The underside of a spraying drone's centre body needs a cover that keeps spray and dirt off the wiring; 2,000 are needed a year, for use in sun and farm chemicals. From the body's centre in the arms' plane (z up), it meets a canopy at z = 0 whose outline is 319 mm in x by 328 mm in y with 1.8 mm walls and six 2.4 mm holes at z = 6, at (±159.5, 0) and (±87, ±127); six 46 mm arm grommets cross that joint at 30°, 90° and so on, 164 mm out. A plate above has its underside at z = -26 with M3 nuts at (±40, ±70), a cable clamp reaches down to z = -52, leg sockets with cross bolts reaching up to 20.5 mm either side pass at (±62, ±122), battery and signal leads leave through 44 × 26 mm grommets at (0, ±108), and a lamp with a 7.8 mm stem sits on the rear wall (+x) at y = 0, z = -13.

ASA stands up to sunlight, and one injection mould suits this volume. Diluted spray does ASA little harm, but the solvents in some undiluted concentrates can crack it where it is under stress, as at the screws; screwed samples must still be soaked in them before the mould is ordered. The tray draws straight down: its sides have 1.2° of draft outside and 0.7° inside, and the arm openings are half circles open at the joint, so they need no slides. The small side holes are drilled afterwards.

The inside floor lies at z = -55, which clears the cable clamp by 3 mm. It is 2 mm thick. A 12 mm lip stands inside the canopy wall with 0.15 mm of clearance and stops short of each arm. Pads behind the lip give the six rim screws more thread. Each runs on down into the sloping wall, which its inner face meets at z = -37: a pad that ended flat at z = -35 would overhang that wall by 2 mm and lock the tray on the mould's core.

Four hollow posts rise to the plate. M3 screws go up inside them and clamp a 2 mm end wall, so the heads stay within the shell. The leg windows are 45 × 56 mm, leaving about 2 mm beyond the bolt ends and room for the legs to lean outward. They also leave about 8 mm open on each side of the 28 mm leg sockets, and the lead grommets are open too, 40 × 22 mm inside, which would let spray and dirt in. So closed-cell EPDM foam fills each window round its socket, and each grommet round its leads. It is slit, to go in from below once the legs are bolted and the leads drawn, and cut 2 mm oversize all round: beside a socket, 10 mm of foam is squeezed into 8 mm.

The part in CadQuery (millimetres):

```python
"""Lower shell."""

import math
import cadquery as cq

ARM_Z = 463
ARM_ANGLES = range(30, 390, 60)
ARM_FACE, FACE_HALF, SIDE_HALF, WAIST = 164, 35, 33, (50, 141)
SHELL_CORNER = 6
SHELL_DRAFT = 1.2
BELLY_Z, BELLY_KNEE, BELLY_IN, LIP_H, LIP_OUT, LIP_IN = -57, -35, 24, 12, 1.95, 3.45
ARM_HOLE = 46
RIM_SCREW_Z = 6
RIM_PAD = 6.4
TOWER_AT = (40, 70)  # posts that carry the lower shell
LAMP_Z = -13
LEAD_WINDOW_Y, LEAD_WINDOW, BELLY_FLOOR = 108, (44, 26), 2
PLATE_T = 2
CLAMP_H = 48
PLATE_LOW = -CLAMP_H / 2 - PLATE_T
SKID_Y = 270
SKID_Z = 20
LEG_X = 62
LEG_LEAN = 21
SIN_LEAN, COS_LEAN = (f(math.radians(LEG_LEAN)) for f in (math.sin, math.cos))
LEG_TO = (ARM_Z + PLATE_LOW - SKID_Z) / COS_LEAN
LEG_TOP_Y = SKID_Y - LEG_TO * SIN_LEAN
UP = (0, 0, 1)


def tan(degrees):
    return math.tan(math.radians(degrees))


def turn(x, y, degrees):
    c, s = math.cos(math.radians(degrees)), math.sin(math.radians(degrees))
    return x * c - y * s, x * s + y * c


def four(x, y):
    return [(x, y), (-x, y), (-x, -y), (x, -y)]


def both_sides(points):
    return [*points, *((x, -y) for x, y in reversed(points))]


def all_round(quarter):
    return both_sides([*quarter, *((-x, y) for x, y in reversed(quarter))])


def inset(points, by):
    """A counter-clockwise polygon with every side moved inward."""
    out = []
    for a, b, c in zip([points[-1], *points], points, [*points[1:], points[0]]):
        u = (cq.Vector(b) - cq.Vector(a)).normalized()
        v = (cq.Vector(c) - cq.Vector(b)).normalized()
        out.append((b[0] - by * (u.y + v.y) / (1 + u.dot(v)), b[1] + by * (u.x + v.x) / (1 + u.dot(v))))
    return out


def outline(points, z, radius=0):
    wire = cq.Wire.makePolygon([cq.Vector(x, y, z) for x, y in points], close=True)
    if radius:
        face = cq.Face.makeFromWires(wire)
        wire = face.fillet2D(radius, face.Vertices()).outerWire()
    return wire


def tiers(points, rows, radius=0):
    """A polygon raised through rows of (height, inset)."""
    return cq.Workplane(obj=cq.Solid.makeLoft([outline(inset(points, by), z, radius) for z, by in rows], True))


def peg(d, z0, z1, draft=0):
    """A round boss or core pin, d across at z0 and slimmer toward z1."""
    return (
        cq.Workplane("XZ")
        .polyline([(0, z0), (d / 2, z0), (d / 2 - abs(z1 - z0) * tan(draft), z1), (0, z1)])
        .close()
        .revolve(360, (0, 0, 0), (0, 1, 0))
    )


def along_x(d, x0, x1):
    return cq.Workplane("YZ", origin=(x0, 0, 0)).circle(d / 2).extrude(x1 - x0)


def drill(body, holes):
    for at, along, d, depth in holes:
        start = cq.Plane(origin=at - along * 0.5, normal=along)
        body = body.cut(cq.Workplane(start).circle(d / 2).extrude(depth + 0.5))
    return body


SHELL_PLAN = all_round([turn(ARM_FACE, -FACE_HALF, 30), turn(ARM_FACE, FACE_HALF, 30), WAIST, (SIDE_HALF, ARM_FACE)])
RIM_SCREWS = []  # the middle of each wall between two arms, and the way into it
for k in (1, 5, 7, 9, 13, 15):
    a, b = cq.Vector(SHELL_PLAN[k]), cq.Vector(SHELL_PLAN[(k + 1) % 16])
    RIM_SCREWS.append(((a + b) * 0.5 + cq.Vector(0, 0, RIM_SCREW_Z), cq.Vector(UP).cross(b - a).normalized()))
BELLY_HOLES = [(at + way * LIP_OUT, way, 1.7, 5) for at, way in RIM_SCREWS]
BELLY_HOLES.append((cq.Vector(SHELL_PLAN[0][0], 0, LAMP_Z), cq.Vector(-1, 0, 0), 8, 7))


def arm_gap(end):
    """The lip stops short of each arm."""
    return tiers(both_sides([(end, ARM_HOLE / 2 + 1), (ARM_FACE - 8, ARM_HOLE / 2 + 1)]), [(0, 0), (LIP_H + 1, -0.5)])


def belly_windows():
    """Ways out for the legs and the leads, open downward; foam fills them round both."""
    leg = tiers(four(22.5, 28), [(BELLY_Z - 5, -0.6), (BELLY_KNEE + 4, 0.4)], 4)
    lead = tiers(four(LEAD_WINDOW[0] / 2, LEAD_WINDOW[1] / 2), [(BELLY_Z - 5, -0.4), (BELLY_Z + 8, 0)], 6)
    windows = [leg.translate((x, y, 0)) for x, y in four(LEG_X, LEG_TOP_Y + 16)]
    windows += [lead.translate((0, y, 0)) for y in (LEAD_WINDOW_Y, -LEAD_WINDOW_Y)]
    return windows


def belly_blank():
    knee = -BELLY_KNEE * tan(SHELL_DRAFT)
    belly = tiers(SHELL_PLAN, [(BELLY_Z, BELLY_IN), (BELLY_KNEE, knee), (0, 0)], SHELL_CORNER)
    belly = belly.union(tiers(SHELL_PLAN, [(0, LIP_OUT), (LIP_H, LIP_OUT + LIP_H * tan(SHELL_DRAFT))], SHELL_CORNER))

    # the room inside, less the screws' pads, which run down into the sloping wall
    room = tiers(
        SHELL_PLAN,
        [(BELLY_Z + BELLY_FLOOR, BELLY_IN + 1), (BELLY_KNEE + 1, LIP_IN + 0.4), (LIP_H + 1, LIP_IN - 0.15)],
        SHELL_CORNER,
    )
    pad = tiers(
        [(RIM_PAD, -2.6), (RIM_PAD, 2.6), (2.5, 2.6), (2.5, -2.6)],
        [(BELLY_KNEE - 3, -0.48), (LIP_H - 1, 0.05)],
    ).val()
    for at, way in RIM_SCREWS:
        place = cq.Location(cq.Plane(origin=(at.x, at.y, 0), xDir=way, normal=UP))
        room = room.cut(cq.Workplane(obj=pad.moved(place)))
    belly = belly.cut(room)

    for x, y in four(*TOWER_AT):
        belly = (
            belly.union(peg(15, BELLY_Z + 1, PLATE_LOW, 1.5).translate((x, y, 0)))
            .cut(peg(11, BELLY_Z - 1, PLATE_LOW - 2, 1.5).translate((x, y, 0)))
            .cut(peg(3.4, PLATE_LOW - 3, PLATE_LOW + 1).translate((x, y, 0)))
        )

    for tool in (along_x(ARM_HOLE, ARM_FACE - 8, ARM_FACE + 5), arm_gap(ARM_FACE + 5)):
        for angle in ARM_ANGLES:
            belly = belly.cut(tool.rotate((0, 0, 0), UP, angle))
    for window in belly_windows():
        belly = belly.cut(window)
    return belly


result = drill(belly_blank(), BELLY_HOLES)
```
